A caster's steel stem turns and slides in an open tube that leads up into a mower's electronics room. Water can creep up through the bearings, so the top of the tube must be shut.
Heights are from the tube's top face, radii from its axis.
- Tube: 27.8 mm across outside at the top, a little wider below; its top 4.5 mm stand free above the ribs that brace it.
- Stem: 8 mm across, greased, with a magnet on its end. It rises to 17.9 mm, drops by 10 mm and turns endlessly. A clip 14 mm across sits at 10.5 to 11.4 mm when the stem is up.
- A circuit board's edge stands 10.5 mm from the axis, at 15 to 16.6 mm height. A switch there reads the magnet, so nothing magnetic may come between. The board goes in after the cap, and comes out before it.
- The lid is 28.5 mm above the tube.
- Fitted by hand, removable for service. 60,000 a year.

The cap has to seal a plain plastic tube without a clamp and leave the stem free, so I make it a stretched rubber cap. EPDM stands water and ageing and doesn't disturb the magnet. Mineral grease would swell it until it lost its grip, so the stem's grease must be a silicone one.

The skirt's bore is 26.6 mm on a tube of 27.8, a stretch of nearly 5%, and it reaches down 4.2 mm, nearly all that stands free. A small chamfer at the mouth helps it on. Walls are 1.8 mm.

Above the tube it steps in to a narrow dome. Inside, that is 16.4 mm across, which clears the 14 mm clip; outside it is 20 mm, which passes the board's edge with 0.5 mm to spare. A straight cap as wide as the tube would hit the board. Inside, the dome ends 19.5 mm above the tube, 1.6 more than the raised stem needs.

It is pressed in a simple mould parted at the mouth, and the soft wall strips off the core.

The model, in build123d:

```python
"""Tower cap. Stretched 5% over a caster tower, it shuts the way through the bearings; the stem's end rises in its dome. The tower is the tube, and its top face lies at z = 136."""

from build123d import *

def outline(points, radius=0, grow=0):
    """A flat face with round corners; a third number gives a corner its own radius."""
    with BuildSketch(mode=Mode.PRIVATE) as sketch:
        Polygon(*[p[:2] for p in points], align=None)
        for p in points:
            if r := p[2] if len(p) > 2 else radius:
                fillet(sketch.vertices().sort_by_distance((p[0], p[1], 0))[0], r)
        if grow:
            offset(amount=grow, kind=Kind.INTERSECTION)
    return sketch.face()


def turned(profile, radius=0):
    """The (r, z) profile revolved about z."""
    return Solid.revolve(Plane.XZ * outline(profile, radius), 360, Axis.Z)


TOWER_Z = (109, 136)
CASTER_DROP, DROP_MAGNET = 10, (8, 4)  # a caster falls so far when it leaves the lawn, and takes its magnet, north up, from a Hall switch
TOWER_CAP_Z = (TOWER_Z[1] - 4.2, TOWER_Z[1] + CASTER_DROP + DROP_MAGNET[1] + 5.5)

(low, high), step, bore, dome, wall = TOWER_CAP_Z, TOWER_Z[1] + 2, 13.3, 8.2, 1.8
with BuildPart() as part:
    add(turned([(bore + 0.6, low), (bore + wall, low), (bore + wall - 0.2, step + wall, 2), (dome + wall, step + wall, 1), (dome + wall - 0.4, high + wall, 2.5), (0, high + wall),
                (0, high), (dome - 0.4, high, 1), (dome, step, 1), (bore - 0.1, step, 0.6), (bore, low + 0.8)]))

result = part.part
```
